One end of a robot's beam stands on an upright spring blade of stainless steel, 50 mm wide and 1.5 mm thick. It bends sideways to forgive rails that are not parallel. Each end of the blade lies against a solid jaw, and a part is needed to press it there. Two per robot, 600 a year.

- Gripped length at each end: 24 mm. Between the grips, 60 mm must stay free to bend, with a sharp, equal limit on both faces.
- The jaw has two M6 threads, 26 mm apart, centred on the blade's width and 12 mm from its end.
- The blade carries up to 200 N downward. Moved 0.3 mm sideways, it pushes back with 45 N, which makes 1.35 N m at each grip.
- Dry indoor air. Nothing limits the room in front.

What matters is where the blade starts to bend. The clamp is a plain rectangle of 50 x 24 mm, the same as the gripped area, so its straight edge ends level with the jaw's and the free length stays 60 mm.

It must stay flat while the blade pulls at it. At 6 mm in 5052 aluminium, it is (6 / 1.5)³ × 69 / 193 = 23 times as stiff in bending as the blade. Two M6 screws at a modest 5 kN each hold 0.15 × 10,000 = 1,500 N by friction at one face alone, against 200 N downward; the beam's twist comes on top, and is to be tested.

A flat plate with two 6.6 mm holes is laser work, holes included. Tumbling takes off the burr, which would otherwise mark the blade, and anodising finishes it. The corners are rounded to 1.5 mm. Being symmetrical, the part fits either end and either way round.

The part in build123d (millimetres):

```python
"""Blade clamp."""

from build123d import *

CLEARANCE = {3: 3.4, 4: 4.5, 5: 5.5, 6: 6.6, 8: 9}


def pair(size, middle=0):
    return [middle - size / 2, middle + size / 2]


BLADE_W = 50
BLADE_GRIP = 24
BLADE_SCREWS = 26
BLADE_CLAMP_T = 6
BLADE_HOLE_YS = pair(BLADE_SCREWS, BLADE_W / 2)


def patch(xs, ys, mode=Mode.ADD):
    with Locations((sum(xs) / 2, sum(ys) / 2)):
        Rectangle(abs(xs[1] - xs[0]), abs(ys[1] - ys[0]), mode=mode)


def blade_outline(height):
    with BuildSketch() as outline:
        patch((0, BLADE_W), (0, height))
        fillet(outline.vertices(), 1.5)
        with Locations(*[(y, z) for y in BLADE_HOLE_YS for z in {BLADE_GRIP / 2, height - BLADE_GRIP / 2}]):
            Circle(CLEARANCE[6] / 2, mode=Mode.SUBTRACT)
    return outline.sketch


with BuildPart() as part:
    extrude(blade_outline(BLADE_GRIP), amount=BLADE_CLAMP_T)

result = part.part
```
